Water filters in our scrubber sit behind a steel wall and are changed from the front. Please design the cover for that opening.

Heights are from the underside of the floor plate, on whose front edge the wall stands; x is from the centreline. The opening spans x = ±130, heights 8 to 94. M5 threads in the wall are at x = ±262, heights 20 and 88. The wall ends at x = ±276. A drain cock hangs in front of the wall at x = 212; its lowest point is at height 104.

The machine's front unit swings past 20 mm in front of the wall, and below height 9 a roller on its squeegee can come within about 5 mm, so nothing may stand out that far. The cover keeps thrown water and grit off the filters and carries no other load. It comes off at every filter change. Leaks drain through the floor behind it. Volume is 400 a year.

Little load and little room in front call for a flat sheet: 2 mm mild steel, laser-cut and powder-coated. With low button heads it stands under 5 mm off the wall, against the 20 mm to the swinging unit. The heads lie above height 9; below it there is only the 2 mm sheet, which clears the squeegee's roller by about 3 mm.

The threads lie far outside the opening, so the sheet is 548 mm wide. This leaves 12 mm outside each screw and 2 mm to the end of the wall.

It is 100 mm high. The lower edge is level with the underside of the floor plate, so it also shields the joint between floor and wall. The upper edge laps the opening by 6 mm and stays 4 mm below the drain cock, which can stay in place when the cover comes off.

Four 5.5 mm holes for M5 and 4 mm corner radii complete it. The radii keep the corners from cutting hands at each filter change.

The model, in build123d:

```python
"""Service cover, seen from the front: x from the centreline, y up, z out from the wall. The underside of the floor plate is at y = 152."""

import math
from build123d import *

SIDES = (1, -1)
CLEAR = {3: 3.4, 4: 4.5, 5: 5.5, 6: 6.6, 8: 9, 10: 11}  # clearance holes


def sin(degrees):
    return math.sin(math.radians(degrees))


def tan(degrees):
    return math.tan(math.radians(degrees))


def pairs(*spots):
    return [(s * x, *rest) for x, *rest in spots for s in SIDES]


def mirrored(*half):
    """A whole outline from its half at +x."""
    return [*half, *((-x, *rest) for x, *rest in reversed(half))]


SIDE = 276
FLOOR_TOP, FLOOR_T = 160, 8
GUARD_T = 2
SERVICE_TOP = 252
SERVICE_SCREWS = pairs((262, 172), (262, 240))


def outline(*corners):
    """A face through corners (x, y) or (x, y, radius)."""
    ends = []
    for before, here, after in zip(corners[-1:] + corners[:-1], corners, corners[1:] + corners[:1]):
        p = Vector(here[:2])
        if len(here) < 3 or not here[2]:
            ends.append((p, None, p))
            continue
        a, b = (Vector(before[:2]) - p).normalized(), (Vector(after[:2]) - p).normalized()
        half = a.get_angle(b) / 2
        ends.append((p + a * here[2] / tan(half), p + (a + b).normalized() * (here[2] / sin(half) - here[2]), p + b * here[2] / tan(half)))
    edges = []
    for (start, middle, end), following in zip(ends, ends[1:] + ends[:1]):
        if middle is not None:
            edges.append(Edge.make_three_point_arc(start, middle, end))
        if (following[0] - end).length > 1e-6:
            edges.append(Edge.make_line(end, following[0]))
    face = Face(Wire(edges))
    return face if face.normal_at().Z > 0 else -face


def holes(diameter, spots):
    with Locations(*spots):
        Circle(diameter / 2, mode=Mode.SUBTRACT)


with BuildPart() as cover:
    with BuildSketch():
        add(outline(*mirrored((SIDE - 2, FLOOR_TOP - FLOOR_T, 4), (SIDE - 2, SERVICE_TOP, 4))))
        holes(CLEAR[5], SERVICE_SCREWS)
    extrude(amount=GUARD_T)

result = cover.part
```
